Rod heaters are pushed blind through long bores in a hot plate. This small part closes the leading end of each rod and guides it in.
- The rod is a 304 stainless tube, 16 outside and 14 inside. Its end is the datum.
- Inside the tube, the live heating coil (380 V) ends 13 back from the datum, in refractory ceramic that is poured in and sets. The ceramic must be kept from damp air, so the joint has to be tight.
- The plate's bore is 16.2 wide. With the rod home, the bore goes on for 10 beyond the datum, and the part should stay inside it.
- Nothing, the joint included, may stand out past the tube's 16.
- A rod that sticks is driven out backward by a drift on this end.
- The plate reaches 300 °C and the rod about 410, an estimate still to be tested.
- Thirty rods a table, 600 a year.

The nose is a plain plug, 13.8 across and 11 long. With 0.2 of play it slips into the tube by 5, which leaves 8 of ceramic between it and the live coil.

The other 6 stand out, 4 short of the bore's end. Being thinner than the tube, the plug leaves the tube's end face, 1 wide, free all round. The sealing weld lies there, within the 16 that has to pass the bore.

A 3 mm chamfer brings the tip down to 7.8. The tip enters a 16.2 bore even when it is 4 off centre, and its flat end gives a drift something square to push on.

It is 304 like the tube, so the two weld without trouble and grow alike when hot. All its faces are round about one axis, so it is turned and parted from bar in one set-up.

The model, in FreeCAD:

```python
"""Element nose."""

import FreeCAD as App
import Part
from FreeCAD import Vector

WELD_PLAY = 0.2  # of the nose in the tube, on the diameter
SHEATH_D = 16
SHEATH_WALL = 1
FILL_D = SHEATH_D - 2 * SHEATH_WALL
NOSE_IN, NOSE_OUT, NOSE_TAPER = 5, 6, 3

nose = Part.makeCylinder((FILL_D - WELD_PLAY) / 2, NOSE_IN + NOSE_OUT, Vector(0, 0, -NOSE_IN))

# The outer edge of the highest face
rim = [e for e in nose.Edges if abs(e.CenterOfMass.z - NOSE_OUT) < 1e-6]

result = nose.makeChamfer(NOSE_TAPER, rim)
Part.show(result)
```
